A round plastic cover, 550 mm across and about 0.8 kg, turns with the crank of an exercise machine and is screwed to it only near the crank pin, so its far side needs steadying. With the axle's centre as origin and x toward the pin, the crank is a flat steel bar 48 mm wide from x = -33 to 264 mm, and the cover has two pegs at x = -110, y = ±150 mm that push into rubber grommets made for a 12 mm hole in a 3 mm panel. Ribs inside the cover leave 4 mm above the crank's outer face, a 30 mm washer and its bolt at the axle must stay reachable, and 4,000 pieces a year are required.

The job is to bring two grommet holes out to the pegs from a bar that is much narrower. The load is only the cover's own weight and shake, so thin S235 plate is enough. The grommets ask for 3 mm, which also leaves 1 mm under the cover's ribs.

The shape is a flat V, laser-cut in one piece and welded to the crank's outer face. Its root is at x = 70 mm, on the pin's side of the axle. From there two arms, 24 mm wide, run back to the pegs. Starting the V ahead of the axle takes the arms past it at 33 mm from its centre, well outside the 30 mm washer, so the bolt can be reached.

Each arm ends in a 12 mm radius round a 12.2 mm hole, which leaves about 6 mm of plate round the grommet. The brace is powder coated with the crank.

The model, in CadQuery:

```python
"""Disc brace."""

from math import atan2, degrees, hypot
import cadquery as cq

SIDES = (-1, 1)
BRACE_W = 24
BRACE_T = 3
BRACE_ROOT = 70
DISC_PEGS = [(-110, k * 150) for k in SIDES]
GROMMET = (8, 12, 16, 2)


def arm(x, y):
    """A round-ended bar from the brace root to the peg at (x, y)."""
    dx, dy = x - BRACE_ROOT, y
    return (
        cq.Workplane("XY")
        .center((x + BRACE_ROOT) / 2, y / 2)
        .slot2D(hypot(dx, dy) + BRACE_W, BRACE_W, degrees(atan2(dy, dx)))
        .extrude(BRACE_T)
    )


result = (
    arm(*DISC_PEGS[0])
    .union(arm(*DISC_PEGS[1]))
    .faces(">Z")
    .workplane(origin=(0, 0, 0))
    .pushPoints(DISC_PEGS)
    .hole(GROMMET[1] + 0.2)
)
```
